A bench hand punch needs a base that carries its frame, stands on four self-adhesive feet 16 mm across and 5 mm high, and catches the paper slugs; 1,000 are needed a year, for dry shop counters where the base is on show, within 320 × 100 mm. Measured from the free end on the centre line, slugs fall at 227 mm, and the frame's foot covers 115 to 260 mm and is 74 mm wide; its 4.5 mm wood screws enter at 126 mm (12.7 mm deep) and at 246.5 mm, 25.5 mm either side (15.2 mm deep), while 2.2 mm screws hold plates at 34 mm, ±24 mm, and at 12.5 mm, ±16.5 mm, reaching at most 9 mm deep. Underneath, a swinging cover that reaches 21 mm round the slug axis turns on a 2.85 mm screw at 195 mm, 17.6 mm deep, and the space it closes must hold 200 slug stacks, each 5.6 mm across and 0.8 mm thick.

Wood screws and a place on show point to hardwood: a planed cherry board with the grain along its length, routed, drilled and varnished red-brown. At 280 × 84 mm it leaves 20 mm in front of the frame's foot and 5 mm at each side.

The thickness is 20 mm, so the deepest frame screw stops 4.8 mm short of the underside. Its pilots are 3.2 mm, about 0.7 of the screw's diameter, and 16 mm deep. The front pair lies 16.5 mm from the edges, over three diameters, against splitting.

The slug well is a plain 36 mm hole right through, which leaves the cover 3 mm of overlap. It holds 20,400 mm³. Two hundred stacks are 3,900 mm³ of solid paper, so there is room for them to lie loose.

The cover screw's 2.1 mm pilot also runs through, and the frame's foot hides its upper end. The top edges have a 6 mm round.

CAD program (OpenSCAD, mm):

```openscad
// Base.

$fn = 96;

BASE_L = 280;
BASE_W = 84;
BASE_T = 20;
BASE_ROUND = 6;
BASE_CORNER = 3;
PUNCH_X = 227;
OVAL_X = 34;
OVAL_PITCH = 48;
TAG_X = 12.5;
TAG_PITCH = 33;
PLATE_HOLES = [for (seat = [[OVAL_X, OVAL_PITCH], [TAG_X, TAG_PITCH]], side = [-1, 1])
    [seat[0], side * seat[1] / 2]];
SLUG_HOLE = 36;
COVER_ARM = 32;
COVER_X = PUNCH_X - COVER_ARM;
TAIL_X = -101;
LUG_X = 19.5;
LUG_Y = 25.5;
FOOT_SEATS = [[TAIL_X, 0], [LUG_X, -LUG_Y], [LUG_X, LUG_Y]];
FRAME_HOLES = [for (seat = FOOT_SEATS) [PUNCH_X + seat[0], seat[1]]];

eps = 0.01;

// diameter and depth
FRAME_PILOT = [3.2, 16];
PLATE_PILOT = [1.5, 11];
COVER_PILOT = [2.1, BASE_T + eps];

module outline() {
    linear_extrude(BASE_T)
        offset(r = BASE_CORNER)
            offset(delta = -BASE_CORNER)
                translate([0, -BASE_W / 2])
                    square([BASE_L, BASE_W]);
}

// side view of a slab with its two top corners rounded
module round_top(length) {
    hull() {
        square([length, BASE_T - BASE_ROUND]);
        for (x = [BASE_ROUND, length - BASE_ROUND])
            translate([x, BASE_T - BASE_ROUND])
                circle(r = BASE_ROUND);
    }
}

module blank() {
    intersection() {
        outline();
        rotate([90, 0, 0])
            linear_extrude(BASE_W + 2 * eps, center = true)
                round_top(BASE_L);
        translate([-eps, -BASE_W / 2, 0])
            rotate([90, 0, 90])
                linear_extrude(BASE_L + 2 * eps)
                    round_top(BASE_W);
    }
}

// holes sunk from the top face
module drill(points, pilot) {
    for (p = points)
        translate([p[0], p[1], BASE_T - pilot[1]])
            cylinder(d = pilot[0], h = pilot[1] + eps);
}

module base() {
    difference() {
        blank();
        drill([[PUNCH_X, 0]], [SLUG_HOLE, BASE_T + eps]);
        drill(FRAME_HOLES, FRAME_PILOT);
        drill(PLATE_HOLES, PLATE_PILOT);
        drill([[COVER_X, 0]], COVER_PILOT);
    }
}

base();
```
